Two battery packs hang one behind the other beside a drone's frame tube. This part stands between them and carries the near end of both.

- Datum: the axis of the 65 mm tube; x outward, y up, z along the tube.
- A plastic guide lies on each side, with their backs 12 mm apart. The guides are 44 mm wide, centred at x = 122, from y = -50 to 60. Their M5 screws are at x = 110 and 134, y = -30 and 10.
- A half clamp closes on the tube's other side with four M5 screws at y = ±45, z = ±20.
- A tie bar is screwed on from below at x = 51, y = -43, with one M5 screw.
- The tube may not be drilled here.
- Load: half of two 20 kg packs at 2.2 g, 432 N down at x = 128, the packs' centre.
- Rain; 120 a year.

The packs turn this part about the tube with 432 N × 0.128 m = 55 N·m, and only friction may hold it. Four M5 screws at 4 kN each give 2 × 0.15 × 16 kN × 32.5 mm = 156 N·m, so a half clamp is enough. I make it 62 mm long, with ears that stop 0.5 mm short of the tube's centre plane so that the screws grip the tube and not each other.

From the clamp a single 12 mm plate reaches out to x = 145, as thick as the gap between the guides. The stress in it is low, so a 32 × 56 mm window comes out of the middle.

It is milled from both sides in 6061-T6. All its screw holes are threaded in the part, which leaves no nuts in the packs' way. The tie's thread is 15 mm deep.

The part in CadQuery (millimetres):

```python
"""Rack divider."""

import cadquery as cq

TUBE_D = 65
TUBE_R = TUBE_D / 2
GUIDE, GUIDE_X, GUIDE_TOP = (44, 110, 8), 122, 60  # from the side tube's axis
GUIDE_SCREWS = [(12, -30), (-12, 10)]
RACK_REACH = 145
RACK_JAW = 43
BLADE_T = 12
RACK_WINDOW = (72, 0, 32, 56)
TIE_X = 51
CLAMP_R, CLAMP_EAR, CLAMP_EAR_T, CLAMP_SCREW, CLAMP_GAP, CLAMP_BLEND = 37.5, 52, 9, 45, 0.5, 10.5  # half clamps for the 65 tube
MID_CLAMP = 62
MID_SCREW = 20


def four(x, y):
    return [(sx * x, sy * y) for sx in (1, -1) for sy in (1, -1)]


def outline(corners):
    """A polygonal blade, centred on z = 0; a third number rounds that corner."""
    blade = cq.Workplane("XY").polyline([c[:2] for c in corners]).close().extrude(BLADE_T / 2, both=True)
    for x, y, radius in [c for c in corners if len(c) == 3]:
        blade = blade.edges(cq.selectors.NearestToPointSelector((x, y, 0))).fillet(radius)
    return blade


GUIDE_LOW = GUIDE_TOP - GUIDE[1]
TIE_THREAD = 15
RACK_SCREWS = [(GUIDE_X + s * x, z) for s in (1, -1) for x, z in GUIDE_SCREWS]


def rack_plate(root):
    """The plate that carries a guide, from x = root outward."""
    plate = outline([(root, -RACK_JAW), (70, -RACK_JAW, 20), (85, GUIDE_LOW, 10), (RACK_REACH, GUIDE_LOW, 6),
                     (RACK_REACH, GUIDE_TOP - 2, 6), (85, GUIDE_TOP - 2, 10), (62, RACK_JAW, 20), (root, RACK_JAW)])
    window = (
        cq.Workplane("XY")
        .center(*RACK_WINDOW[:2])
        .rect(*RACK_WINDOW[2:])
        .extrude(BLADE_T, both=True)
        .edges("|Z")
        .fillet(8)
    )
    return plate.cut(window)


def half_clamp(length):
    """Half a tube clamp along z, on the +x side, before the tube is bored."""
    ears = cq.Workplane("XY").rect(2 * CLAMP_EAR_T, 2 * CLAMP_EAR).extrude(length / 2, both=True)
    half = cq.Workplane("XY", origin=(CLAMP_GAP, 0, 0)).box(
        CLAMP_R, 2 * CLAMP_EAR, length, centered=(False, True, True)
    )
    return (
        cq.Workplane("XY")
        .circle(CLAMP_R)
        .extrude(length / 2, both=True)
        .union(ears)
        .edges("|Z")
        .filter(lambda e: abs(e.Center().x) < CLAMP_R / 2 and abs(e.Center().y) < CLAMP_R)
        .fillet(CLAMP_BLEND)
        .intersect(half)
    )


web = outline([(CLAMP_GAP, -CLAMP_EAR), (20, -CLAMP_EAR), (38, -RACK_JAW, 20), (52, -RACK_JAW),
               (52, RACK_JAW), (38, RACK_JAW, 20), (20, CLAMP_EAR), (CLAMP_GAP, CLAMP_EAR)])
tube = cq.Workplane("XY").circle(TUBE_R).extrude(MID_CLAMP, both=True)

rack_holes = cq.Workplane("XY").pushPoints(RACK_SCREWS).circle(5 / 2).extrude(BLADE_T, both=True)
clamp_holes = cq.Workplane("YZ").pushPoints(four(CLAMP_SCREW, MID_SCREW)).circle(5 / 2).extrude(CLAMP_R)
tie_hole = cq.Workplane("XZ", origin=(TIE_X, -RACK_JAW, 0)).circle(5 / 2).extrude(-TIE_THREAD)

result = (
    half_clamp(MID_CLAMP)
    .union(rack_plate(CLAMP_GAP).union(web))
    .cut(tube)
    .cut(rack_holes)
    .cut(clamp_holes)
    .cut(tie_hole)
)
```
